- One of four upright screws that raise a robot's load carriage by 60 mm. The robot needs 800 a year.
- Datum: the top face of the support bearing, a double-row ball bearing with 17 mm bore, 17.5 mm wide, which must hold the screw both up and down.
- Above: a bronze nut, Tr24 x 5, 40 mm long. Its lower end is 40 mm above the datum when lowered and 100 when raised, with 1 mm overrun each way. A cover lies 149 mm above the datum.
- Below: a drive gear with 14 mm bore for a 5 x 5 key, occupying 34 to 54 mm under the datum.
- Load 3.8 kN down, at 200 rpm, about 8.6 N m. The load must not run down by itself, also while the robot drives. The motor that turns the gear has a brake.
- Greased, indoors, some dust.

Apart from the keyway every feature is round about one axis, so the screw is turned from C45 bar, 200 mm long in all. Only the bearing seat is ground, to 17.006 mm, because the inner ring turns with the screw and must sit tight.

A 24 mm collar, 5 thick, rests on the bearing and carries the load. Below the seat an M17 x 1 thread takes a lock nut that clamps the inner ring, so the screw is also held against being lifted. Then comes the 14 mm gear seat with a 12 mm keyway and a circlip groove. Counting only the 11 mm left under the keyway, 8.6 N m gives 33 MPa.

The trapezoidal thread ends 143 mm above the bearing: 2 mm past the nut at its overrun and 6 below the cover. A relief of 18 mm diameter under the thread lets the tool run out. The lead angle, 5 / (π × 21.5) or 4.2 degrees, is less than the friction angle of greased bronze, about 6 degrees at a friction of 0.1, so a load at rest does not drive the screw. Below a friction of 0.07 it would, and shaking on the way can bring that about, so the thread must not hold the load alone: the motor's brake has to stay on whenever the lift stands.

CAD program (CadQuery, mm):

```python
"""Lift screw. Drawn from the underside of its collar."""

import math
import cadquery as cq

LEAD_IN = 0.5  # chamfer of bores and spigots
GROUND_CLEARANCE = 25
BASE_T = 8
FLOOR_Z = GROUND_CLEARANCE + BASE_T
POST_H = 25
GEAR_W = 16
GEAR_Z = 38
GEAR_BORE = 14
KEY_W = 5
KEY_IN_SHAFT = 3
SCREW_KEY_L = 12
SLAB_T = 20
LIFT_BASE_Z = FLOOR_Z + POST_H
LIFT_TOP_Z = LIFT_BASE_Z + SLAB_T
SCREW_BEARING = (17, 40, 17.5)
JOURNAL_GRIP = 0.006
HOUSING_SINK = 3.5
BEARING_Z = LIFT_TOP_Z - HOUSING_SINK
LOCK_RELIEF_D = 15.4
LOCK_RELIEF_W = 2
COLLAR_Z = BEARING_Z + SCREW_BEARING[2]
COLLAR_D, COLLAR_T, RELIEF_D, THREAD_START, THREAD_END, CENTRE_HOLE = 24, 5, 18, 15, 143, 5
THREAD_D = 24
LEAD = 5
THREAD_ROOT = 18.5
THREAD_TIP = 1.8
THREAD_ANGLE = 30
JOURNAL_L, LOCK_END, GEAR_SEAT_END, SHAFT_END = SCREW_BEARING[2] - LEAD_IN, COLLAR_Z - LIFT_BASE_Z - LEAD_IN, COLLAR_Z - GEAR_Z, 3
CIRCLIP_GROOVE, CIRCLIP_SLOT = 13.4, 1.1


def thread_groove(floor_d, mouth_d, start, turns):
    """Turns of the trapezoidal groove, whose middle crosses +x at the height start."""
    flare = abs(mouth_d - floor_d) / 2 * math.tan(math.radians(THREAD_ANGLE / 2))
    groove = (
        cq.Workplane("XZ")
        .polyline([
            (floor_d / 2, -THREAD_TIP / 2),
            (mouth_d / 2, -THREAD_TIP / 2 - flare),
            (mouth_d / 2, THREAD_TIP / 2 + flare),
            (floor_d / 2, THREAD_TIP / 2),
        ])
        .close()
        .sweep(cq.Workplane(obj=cq.Wire.makeHelix(LEAD, LEAD, floor_d / 2)), isFrenet=True)
    )
    return [groove.translate((0, 0, start + k * LEAD)) for k in range(turns)]


def cylinder(d, length, z=0):
    """A cylinder about the axis from the height z, downward if the length is negative."""
    return cq.Workplane("XY", origin=(0, 0, z)).circle(d / 2).extrude(length)


thread = cylinder(THREAD_D, THREAD_END - THREAD_START, THREAD_START).faces(">Z").edges().chamfer((THREAD_D - RELIEF_D) / 2)
lock_thread = cylinder(SCREW_BEARING[0], -LOCK_END).faces("<Z").edges().chamfer(LEAD_IN)  # thread of the lock nut
gear_seat = cylinder(GEAR_BORE - 0.02, -GEAR_SEAT_END - SHAFT_END).faces("<Z").edges().chamfer(LEAD_IN)

screw = (
    cylinder(COLLAR_D, COLLAR_T)
    .union(cylinder(RELIEF_D, THREAD_START))
    .union(thread)
    .union(cylinder(SCREW_BEARING[0] + JOURNAL_GRIP, -JOURNAL_L))
    .union(lock_thread)
    .union(gear_seat)
)

centre = cq.Solid.makeCone(
    CENTRE_HOLE / 2, 0, CENTRE_HOLE / 2 / math.tan(math.radians(30)),
    cq.Vector(0, 0, THREAD_END), cq.Vector(0, 0, -1),
)
circlip_groove = (
    cq.Workplane("XY", origin=(0, 0, -GEAR_SEAT_END))
    .circle(COLLAR_D / 2).circle(CIRCLIP_GROOVE / 2).extrude(-CIRCLIP_SLOT)
)
lock_relief = (
    cq.Workplane("XY", origin=(0, 0, -JOURNAL_L))
    .circle(COLLAR_D / 2).circle(LOCK_RELIEF_D / 2).extrude(-LOCK_RELIEF_W)
)
keyway = (
    cq.Workplane("YZ", origin=(GEAR_BORE / 2 - KEY_IN_SHAFT, 0, GEAR_W / 2 - GEAR_SEAT_END))
    .slot2D(SCREW_KEY_L, KEY_W, 90).extrude(KEY_W)
)
screw = screw.cut(cq.Workplane(obj=centre)).cut(circlip_groove).cut(lock_relief).cut(keyway)

for turn in thread_groove(THREAD_ROOT, THREAD_D + 0.5, THREAD_START - LEAD, (THREAD_END - THREAD_START) // LEAD + 2):
    screw = screw.cut(turn)

result = screw
```
